Where the water-carrying tube of a live RF coil leaves an ion source's vacuum, an alumina insulator must be joined gas-tight to an 18 mm thick 304L plate with a 22.2 mm hole. Measured from the plate's vacuum face toward the air, the insulator (20 outside, 12 bore, 32 long) begins at 19, on the hole's axis, and the 6.35 coil tube runs free through the middle at up to about 1.6 kV peak. There are two such places in each source, so 80 a year; the part goes in from the vacuum side, air presses on it from behind at 0.1 MPa, and it is baked at 150 °C.

Alumina brazed straight into a thick stainless plate would be torn as the two cool, since the steel shrinks more than twice as much. A turned Kovar sleeve goes between them, because it expands nearly as little as the ceramic.

The ceramic sits in a socket of 20.1 bore and 5 deep, with 0.05 all round for the braze. The whole socket stands behind the plate, and its wall is only 0.95, so it can give a little. The 18 mm bore leaves a ledge on which the ceramic stops.

At the other end a lip 2 wide and 1 thick rests on the plate's vacuum face and is welded round its edge. The thin lip melts with little heat, and the braze is 19 mm away from it. Air pushes with 0.1 × 531 = 53 N at most, which the weld hardly feels.

Between bore and coil tube 5.8 mm of vacuum remain, so 1.6 kV gives under 0.3 kV/mm on average.

The part in build123d (millimetres):

```python
"""RF sleeve. z = 0 is its air end, where the socket opens; +z points into the vacuum, and the plate's vacuum face lies at z = 24."""

from build123d import *

SLEEVE_D, SLEEVE_L, SLEEVE_BORE, SLEEVE_SOCKET, WELD_LIP, WELD_LIP_T = 22, 24, 18, 5, 2, 1
RF_CERAMIC_D = 20
BRAZE_GAP = 0.1  # on the diameter


def ring(outside, bore, height):
    with BuildPart() as blank:
        with BuildSketch():
            Circle(outside / 2)
            Circle(bore / 2, mode=Mode.SUBTRACT)
        extrude(amount=height)
    return blank.part


with BuildPart() as sleeve:
    add(ring(SLEEVE_D, SLEEVE_BORE, SLEEVE_L))
    with Locations((0, 0, SLEEVE_L)):
        add(ring(SLEEVE_D + 2 * WELD_LIP, SLEEVE_BORE, WELD_LIP_T))
    Hole((RF_CERAMIC_D + BRAZE_GAP) / 2, SLEEVE_SOCKET)

result = sleeve.part
```
